- Keeps a lead screw's two bearings in their block, and tells a sensor when the slide is home.
- Datum: the screw's axis at the block's front face; x forward, z up, in mm.
- The block is 54 wide and reaches z = ±19; a cross bar lies under it. Four M4 clearance holes run through it on a 35 mm circle, at 45 degrees.
- The bearings have 26 mm outer rings, flush with the face. Their inner rings are 15.1 across and turn with the 14 mm screw.
- A guide ring with a 21.8 mm spigot is bonded in round the screw.
- At home, two 8.5 mm screw heads on the moving nut bracket stop at x = 3, y = ±22, z = 10. The bracket itself stops at x = 8.
- An inductive sensor, 8 mm across with 4 mm range, then has its tip at x = 4, z = 31.
- Thrust: 1.5 kN peak. Damp and greasy; 50 a year.

One flat plate can do both jobs, so it is laser-cut from 3 mm stainless 304. It doesn't rust in the damp, and an inductive sensor sees it from farther off than it would see aluminium.

The 22 mm bore leaves a 2 mm wide ring bearing on the outer race only, well clear of the turning inner ring. At 1.5 kN the pressure there is 1,500 / 151 = 10 MPa. The same bore takes the guide ring's spigot. Four M4 screws pass through plate and block.

The plate is as wide as the block but stands up to z = 41, past the block's top. That tongue is the sensor's target and covers its whole face with 6 mm to spare above. At 3 mm thick, the plate meets the two stop heads exactly at home, and the sensor's tip stays 1 mm away from it.

The model, in build123d:

```python
"""Bearing cover. It holds the lead screw's bearings in, and is the home sensor's target.

The origin is on the ground under the robot's rear axle, x forward and z up; the brief's datum is at x = 114, y = 0, z = 205.
"""

import functools
import math
from typing import NamedTuple
from build123d import *

X = Vector(1, 0, 0)
Y = Vector(0, 1, 0)
HEAVY_SHEET = 3
BELLY = 171
BAR_T = 15
BAR_TOP = BELLY + BAR_T
LEAD_Z = 205
BLOCK_TO = 114
BLOCK_HALF = 27
FLAG_TOP = 246
BLOCK_BORE_R = 11


def facing(at, way, along=None):
    """The place at a point whose z axis points that way."""
    return Plane(at, along, way).location if along else Plane(at, z_dir=way).location


def polar(radius, angle, z=0):
    return Vector(radius * math.cos(math.radians(angle)), radius * math.sin(math.radians(angle)), z)


def circle_of(radius, count, start=0, z=0):
    return [polar(radius, start + k * 360 / count, z) for k in range(count)]


def across(y):
    """The plane for (x, z) outlines at that y; it faces -y."""
    return Plane.XZ.offset(-y)


CLEARANCE = {2.5: 2.9, 2.9: 3.4, 3: 3.4, 4: 4.5, 5: 5.5, 6: 6.6}


class Screws(NamedTuple):
    """Like screws that go in the same way; a seat is the middle of the face that the head bears on."""
    kind: str
    d: float
    length: float
    way: Vector
    seats: list
    grip: float = 0  # from the seat to the far face of the sheet, where that has a clinch nut or stud

    @property
    def name(self):
        lock = ", nylon patch" * (self.kind != "Tapping")  # against shaking loose, DIN 267-28
        return self.kind if self.kind.endswith(("post", "pin", "nut")) else f"{self.kind} screw {'' if self.kind == 'Tapping' else 'M'}{self.d}x{self.length}{lock}"

    def on(self, side):
        return self._replace(seats=[seat for seat in self.seats if Vector(seat).Y * side > 0])

    def far_face(self):
        return [Vector(seat) + self.way * self.grip for seat in self.seats]


GEAR_MOTOR_SCREWS = Screws("Cap", 4, 70, -X, [(BLOCK_TO + HEAVY_SHEET, p.X, LEAD_Z + p.Y) for p in circle_of(17.5, 4, 45)])
UP = (Align.CENTER, Align.CENTER, Align.MIN)
CUT = Mode.SUBTRACT


def outline(*corners):
    """A flat shape through corners (u, v), or (u, v, radius)."""
    points = [c[:2] for c in corners]
    clockwise = sum(a[0] * b[1] - a[1] * b[0] for a, b in zip(points, points[1:] + points[:1])) < 0
    with BuildSketch() as shape:
        Polygon(*(points[::-1] if clockwise else points), align=None)
        for u, v, radius in (c for c in corners if len(c) > 2):
            fillet(shape.vertices().sort_by_distance((u, v, 0))[0], radius)
    return shape.sketch


def window(u0, v0, u1, v1, radius=0):
    return outline(*[(*c, radius) if radius else c for c in ((u0, v0), (u1, v0), (u1, v1), (u0, v1))])


def prism(shape, axis, start, end, mode=Mode.ADD):
    """Extrudes a flat shape along X (drawn as y, z), Y (as x, z) or Z (as x, y) from start to end."""
    plane = Plane.YZ.offset(start) if axis is X else across(start) if axis is Y else Plane.XY.offset(start)
    extrude(plane * shape, amount=abs(end - start), dir=axis * (end - start), mode=mode)


def rounds(spots, way, d, length, mode=Mode.ADD):
    """Round bosses, or holes, that start at the spots and run that way."""
    with Locations(*[facing(spot, way) for spot in spots]):
        Cylinder(d / 2, length, align=UP, mode=mode)


def lathe(profile, mode=Mode.ADD):
    """Revolves an outline of (radius, z) about z."""
    revolve(Plane.XZ * outline(*profile), Axis.Z, mode=mode)


@functools.cache
def hole_form(*profile):
    with BuildPart() as form:
        lathe([(0, profile[0][1]), *profile] + [(0, profile[-1][1])] * bool(profile[-1][0]))
    return form.part


def sink(screws, *profile):
    with Locations(*[facing(seat, screws.way) for seat in screws.seats]):
        add(hole_form(*profile), mode=CUT)


def clear_holes(*sets, bore=0):
    """Clearance holes, ISO 273 medium, with countersinks where the heads need them, or counterbores of that diameter."""
    for screws in sets:
        r, head = CLEARANCE[screws.d] / 2, 1.12 * screws.d
        top = [(head + 0.5, -0.5), (r, head - r)] if screws.kind == "Countersunk" else [(bore / 2, -12), (bore / 2, 0), (r, 0)] if bore else [(r, 0)]
        sink(screws, *top, (r, screws.length))


with BuildPart() as cover:
    prism(window(-BLOCK_HALF, BAR_TOP, BLOCK_HALF, FLAG_TOP, 3), X, BLOCK_TO, BLOCK_TO + HEAVY_SHEET)
    rounds([(BLOCK_TO, 0, LEAD_Z)], X, 2 * BLOCK_BORE_R, HEAVY_SHEET, CUT)
    clear_holes(GEAR_MOTOR_SCREWS)

result = cover.part
```
